This spring opens the right-hand arm of a tricycle's rim brake. The arm swings on an upright stud. Measure from the stud's axis at the arm's mid-height: along the arm, outward from the wheel, and up.

The arm is 14 mm high, with an 18 mm hub round the stud. It has an upright 5.5 mm hole, 58 mm along and 1 mm inward, where an M4 screw from the outer side bears on the spring to trim it. A fixed lug, 5 mm thick, has its underside 11 mm up and a 2.7 mm hole 14 mm along and 10.5 mm outward.

The spring should turn the arm outward with about 0.66 N·m, and its ends are free to turn in both holes. Braking swings the arm 1.6° inward, more as the pads wear. Rain and road dirt. 10,000 a year.

The anchors are a fixed hole outside the stud and a moving one along the arm, with only 4 mm of height between arm and lug. One bent wire fits there.

It is 2.5 mm spring steel, running 9 mm up with 0.75 mm free above and below. From the lug it runs back past the stud, round the hub in a half circle of 10.5 mm radius, and along the inner side to the arm. The bow clears the hub by at least 0.25 mm. It draws the holes together along a line 13.8 mm outside the stud, so 0.66 N·m takes 48 N; 24.3 mm from that line the wire sees 48 × 24.3 / 1.53 = 760 MPa at rest. Its life with worn pads must be tested.

A wire bent to the shape in which it sits on the brake would not pull at all. At 48 N the wire gives 2.7 mm between its ends. So the program draws the spring free, as it is bent: it turns 4° further in the half circle and 5° further in the 20 mm bend on the inner side. The wire beyond them turns about the stud's axis and the bend's corner, 13.8 and 20.3 mm from the line of pull, which brings the ends 0.070 × 13.8 + 0.087 × 20.3 = 2.7 mm closer. The pull also draws the wire 1.5 mm back to the wall of the arm's 5.5 mm hole. With a shape worked out for the hole's middle, 58 mm along, that would cost about half the force, so this one is worked out for an end that sits 56.5 mm along.

Both ends turn upright into their holes, on bends of one wire diameter. The wire is CNC bent and zinc-flake coated, which avoids hydrogen embrittlement.

The part in OpenSCAD (millimetres):

```openscad
// Right return spring, drawn free, as it is bent. x points inward to the wheel, y along the arm, z up.

$fn = 96;

RIGHT = -1;
LUG_T = 5;
BOSS_LONG = 22;
BRAKE_HIGH = 14;
RETURN_WIRE = 2.5;
RETURN_FIXED = [10.5, 14];
RETURN_MOVING = [-1, 56.5];  // as fitted: the pull holds the wire against the wall of the arm's hole, 1.5 mm short of its middle
RETURN_FREE = [4, 5];  // degrees that the half circle and the 20 mm bend are bent further than they sit
BEND_STEP = 2;  // degrees per facet along a bend

function unit(v) = v / norm(v);
function point(corner) = [corner[0], corner[1], corner[2]];
function rotated(p, a) = [p[0] * cos(a) - p[1] * sin(a), p[0] * sin(a) + p[1] * cos(a)];

// Vector v turned by a degrees about the unit axis n.
function turn(v, n, a) = v * cos(a) + cross(n, v) * sin(a) + n * (n * v) * (1 - cos(a));

// Circle of the wire round p, square to way; u points to its first corner.
function ring(p, way, u, d) = [
    for (i = [0 : $fn - 1])
        let (a = 360 * i / $fn)
        p + d / 2 * (u * cos(a) + cross(way, u) * sin(a))
];

// Straights and bends through corners [x, y, z, bend radius], as rings that follow the one at last.
function path_through(corners, d, u, last, i = 1) =
    let (b = point(corners[i]), way_in = unit(b - point(corners[i - 1])))
    i == len(corners) - 1 ? [ring(b, way_in, u, d)] :
    let (
        way_out = unit(point(corners[i + 1]) - b),
        r = corners[i][3],
        normal = cross(way_in, way_out),
        angle = atan2(norm(normal), way_in * way_out),
        n = unit(normal),
        reach = r * tan(angle / 2),
        start = b - way_in * reach,
        centre = start + r * cross(n, way_in),
        steps = ceil(angle / BEND_STEP),
        first = norm(start - last) > 1e-4 ? 0 : 1,
        bend = [
            for (k = [first : steps])
                let (a = angle * k / steps)
                ring(centre + turn(start - centre, n, a), turn(way_in, n, a), turn(u, n, a), d)
        ]
    )
    concat(bend, path_through(corners, d, turn(u, n, angle), b + way_out * reach, i + 1));

// From the lug, outside the stud, round the hub and along the inside to the arm: as its bow closes, it draws the arm off the rim.
function return_corners(side) =
    let (
        fx = RETURN_FIXED[0], fy = RETURN_FIXED[1],
        mx = RETURN_MOVING[0], my = RETURN_MOVING[1],
        z = (BRAKE_HIGH + BOSS_LONG) / 4,
        r = RETURN_WIRE,
        bow = RETURN_FREE[0], bend = RETURN_FREE[1],
        knee = rotated([-fx, fy], -bow),  // the run along the inside, turned about the stud
        end = knee + rotated([mx + fx, my - fy], -bow - bend),
        reach = fx * tan((90 + bow) / 2)
    )
    [
        [side * fx, fy, BOSS_LONG / 2 + LUG_T, 0],
        [side * fx, fy, z, r],
        [side * fx, -fx, z, fx],
        [side * -reach, -fx, z, fx],
        [side * knee[0], knee[1], z, 20],
        [side * end[0], end[1], z, r],
        [side * end[0], end[1], -r, 0]
    ];

// Wire of diameter d along corners; the first straight runs along z.
module rod(corners, d) {
    top = point(corners[0]);
    way = unit(point(corners[1]) - top);
    u = [1, 0, 0];
    rings = concat([ring(top, way, u, d)], path_through(corners, d, u, top));
    count = len(rings);

    points = [for (loop = rings) for (p = loop) p];
    sides = [
        for (j = [0 : count - 2]) for (i = [0 : $fn - 1])
            let (
                a = j * $fn + i,
                b = j * $fn + (i + 1) % $fn
            )
            for (face = [[a, a + $fn, b + $fn], [a, b + $fn, b]]) face
    ];
    start_cap = [for (i = [0 : $fn - 1]) i];
    end_cap = [for (i = [$fn - 1 : -1 : 0]) (count - 1) * $fn + i];

    polyhedron(points = points, faces = concat([start_cap], sides, [end_cap]), convexity = 6);
}

side = RIGHT;
corners = return_corners(side);
d = RETURN_WIRE;

rod(corners, d);
```
